Inside a fibre splice closure, a stainless channel post carries the whole organiser, and this part ties the post's lower end to the plastic base. The post is 25 x 30 mm in section with 3 mm walls, centred on the origin with the 25 mm along x. The base offers M6 threads at (-3, 28), (-3, -28) and (25.5, 0) mm. Cable anchors need the surface beyond 45 mm radius. A fitter's hand may push the post's top, 650 mm up, with 100 N in any direction. The air inside can be damp. Yearly need: 4,000.

The push gives 100 N × 650 mm = 65 N·m at the foot. The worst direction is toward -x, where the single screw at x = 25.5 holds against the edge at x = -12.5. Over that 38 mm it carries 1.7 kN.

The post is stainless, so I make this part of 304 too and weld the two together. It is a flat laser-cut plate with no bends, which needs no die. Three arms reach just past the screws, and the 6.6 mm holes stand 13 mm off the post's faces.

Thickness is settled by the single arm, 30 mm wide. At the post's face it bends with 1.7 kN × 13 mm, which gives about 180 MPa in 5 mm plate. In 4 mm it would be about 280 MPa, past the yield of 304. Corners are rounded to 3 mm.

CAD program (FreeCAD, mm):

```python
"""Foot plate."""

import FreeCAD as App
import Part
from FreeCAD import Vector

spine_w = 25
spine_d = 30
foot_t, foot_l, foot_out, foot_shift = 5, 23, 13, -3
foot_hole = 6.6  # for M6 screws, ISO 273 medium
foot_screws = [(foot_shift, -spine_d / 2 - foot_out), (spine_w / 2 + foot_out, 0), (foot_shift, spine_d / 2 + foot_out)]

side_foot = Part.makeBox(spine_w / 2 + foot_l, spine_d, foot_t, Vector(0, -spine_d / 2, 0))

foot_d = spine_d + 2 * foot_l
foot = Part.makeBox(spine_w, foot_d, foot_t, Vector(-spine_w / 2, -foot_d / 2, 0))
foot = foot.fuse(side_foot).removeSplitter()
upright_edges = [e for e in foot.Edges if e.BoundBox.ZLength > foot_t / 2]
foot = foot.makeFillet(3, upright_edges)
for x, y in foot_screws:
    foot = foot.cut(Part.makeCylinder(foot_hole / 2, foot_t + 2, Vector(x, y, -1)))

result = foot
Part.show(result)
```
